Three of these loops form the circularly polarised video antenna of a racing quadcopter, transmitting at 5.8 GHz; that makes 900 a year. Each loop is soldered into a round feed head of 3.4 mm radius. Its two ends enter 1.3 mm holes that point to the head's centre, 115° apart, and stop 2 mm short of it. For the antenna to work, the conductor outside the head must be about one wavelength long, 51.7 mm. It stands in the open on the tail, in damp air, and gets knocked in crashes, after which a pilot should be able to bend it back.

One wavelength of conductor between two fixed holes calls for a bent wire. Copper conducts well, solders readily and can be bent back by hand after a knock. A diameter of 1.2 mm leaves 0.1 mm in the holes for solder.

Two straight legs follow the holes outward, and an arc of 15.5 mm radius joins them through corners of 2.5 mm. Outside the head the legs make 18.7 mm, the corners 8.8 and the arc 25.1. Together that is 52.6 mm, or 1.02 wavelengths.

All bends lie in one plane, so a simple pin jig makes them alike. Paint keeps the damp off; the ends are masked so that they take solder. To fit the loop, its legs are sprung apart and let into the holes.

The part in FreeCAD (millimetres):

```python
"""Antenna lobe. Two legs and the arc between them: 52.6 of wire outside the feed head, which is 1.02 waves at 5.8 GHz."""

import math
import FreeCAD as App
import Part
from FreeCAD import Vector

LOBE_WIRE, LOBE_R, LOBE_CORNER, LOBE_START = 1.2, 15.5, 2.5, 2
LOBE_OPEN = 115


def polar(r, angle):
    return Vector(r * math.cos(math.radians(angle)), r * math.sin(math.radians(angle)), 0)


LOBE_INSET = math.degrees(math.asin(LOBE_CORNER / (LOBE_R - LOBE_CORNER)))  # the angle that each rounded corner takes from the arc
LOBE_LEG = math.sqrt((LOBE_R - LOBE_CORNER) ** 2 - LOBE_CORNER**2)

half = LOBE_OPEN / 2
arc_half = half - LOBE_INSET
corner_mid = arc_half + (90 + LOBE_INSET) / 2  # direction from a corner's centre to its middle

path = Part.Wire([
    Part.LineSegment(polar(LOBE_START, -half), polar(LOBE_LEG, -half)).toShape(),
    Part.Arc(
        polar(LOBE_LEG, -half),
        polar(LOBE_R - LOBE_CORNER, -arc_half) + polar(LOBE_CORNER, -corner_mid),
        polar(LOBE_R, -arc_half),
    ).toShape(),
    Part.Arc(polar(LOBE_R, -arc_half), polar(LOBE_R, 0), polar(LOBE_R, arc_half)).toShape(),
    Part.Arc(
        polar(LOBE_R, arc_half),
        polar(LOBE_R - LOBE_CORNER, arc_half) + polar(LOBE_CORNER, corner_mid),
        polar(LOBE_LEG, half),
    ).toShape(),
    Part.LineSegment(polar(LOBE_LEG, half), polar(LOBE_START, half)).toShape(),
])
profile = Part.Wire([Part.Circle(polar(LOBE_START, -half), polar(1, -half), LOBE_WIRE / 2).toShape()])
lobe = path.makePipeShell([profile], True, False)

result = lobe
Part.show(result)
```
